We need the plate between reducer and motor in a robot joint, 360 a year. Datum: the joint's axis, with z = 0 on the reducer's rear face and z toward the motor.

The reducer is 110 mm across, in a 110 mm housing bore. Its rear flange is rigid outside 92 mm diameter; inside that a diaphragm flexes and must not be touched. Grease is sealed there by the O-ring supplied, 92 x 1.5 mm. Twelve M4 screws on a 102 mm circle, the first at 15°, pass through reducer, plate and motor case into the housing. The reducer's 204 N m peak reaction crosses these faces.

The motor case's face lies at z = 9, with a 76 mm bore that must be centred; its stator begins at z = 14. The rotor's front bearing, 25 x 37 x 7 mm, lies from z = 5 to 12. Its outer ring must be stopped toward the reducer and must not creep. A 25 mm shaft passes through.

Everything here is about one axis, so the plate is turned from 6061-T6 and then drilled. It is 109.4 mm across, 0.3 mm clear of the housing all round, because the reducer does the centring there.

The front face touches the reducer only outside 95 mm. Within that it is cut back 1.15 mm. The diaphragm gets its room, and the step's wall backs the O-ring, which is squeezed from 1.5 to 1.15 mm, or 23 %.

At the rear a spigot of 75.96 mm, 3 mm high, enters the motor case and ends 2 mm short of the stator. The bearing seat is 36.984 mm, so the ring sits 0.016 mm tight and the plate goes on warm. A lip with a 34 mm bore stops the outer ring and clears the inner one.

Torque passes by friction. With about 4 kN a screw, 12 × 4000 × 0.15 × 0.051 = 367 N m, against 204. The holes are 4.5 mm.

CAD program (CadQuery, mm):

```python
"""Large adapter plate. Here z = 0 is the joint's centre, on the side port's axis; the reducer's rear face lies at z = -23."""

import cadquery as cq

LEAD = 0.5  # lead-in chamfers
SLIP = 0.04
SEAT = 0.016
CLEAR = {2.5: 2.9, 3: 3.4, 4: 4.5, 5: 5.5, 6: 6.6, 8: 9}  # clearance holes, ISO 273 medium

front = 63
bolt = 4
gear_d, gear_l, ring_pcd, ring_bolts = 110, 37, 102, 12  # SHG-25 hat unit
adapter = 9
stator_d = 76
bearing = (25, 37, 7, 28.8)  # bore, outside, width, inner ring's shoulder

out_z = 3 - front
gear_z = out_z + gear_l
case_z = gear_z + adapter
front_bearing_z = case_z + 3 - bearing[2]
relief_r = (ring_pcd - bolt - 3) / 2

SEAL_DEPTH = 1.15

r, back, seat = gear_d / 2 - 0.3, (stator_d - SLIP) / 2, (bearing[1] - SEAT) / 2
lip, floor, end = seat - 1.5, gear_z + SEAL_DEPTH, case_z + 3

result = (
    cq.Workplane("XZ")
    .polyline([
        (lip, floor), (relief_r, floor), (relief_r, gear_z),
        (r - 0.3, gear_z), (r, gear_z + 0.3),
        (r, case_z - 0.3), (r - 0.3, case_z),
        (back, case_z),
        (back, end - LEAD), (back - LEAD, end),
        (seat + LEAD, end), (seat, end - LEAD),
        (seat, front_bearing_z), (lip, front_bearing_z),
    ])
    .close()
    .revolve(360, (0, 0, 0), (0, 1, 0))
    .copyWorkplane(cq.Workplane("XY", origin=(0, 0, case_z)))
    .polarArray(ring_pcd / 2, 180 / ring_bolts, 360, ring_bolts)
    .hole(CLEAR[bolt], adapter)
)
```
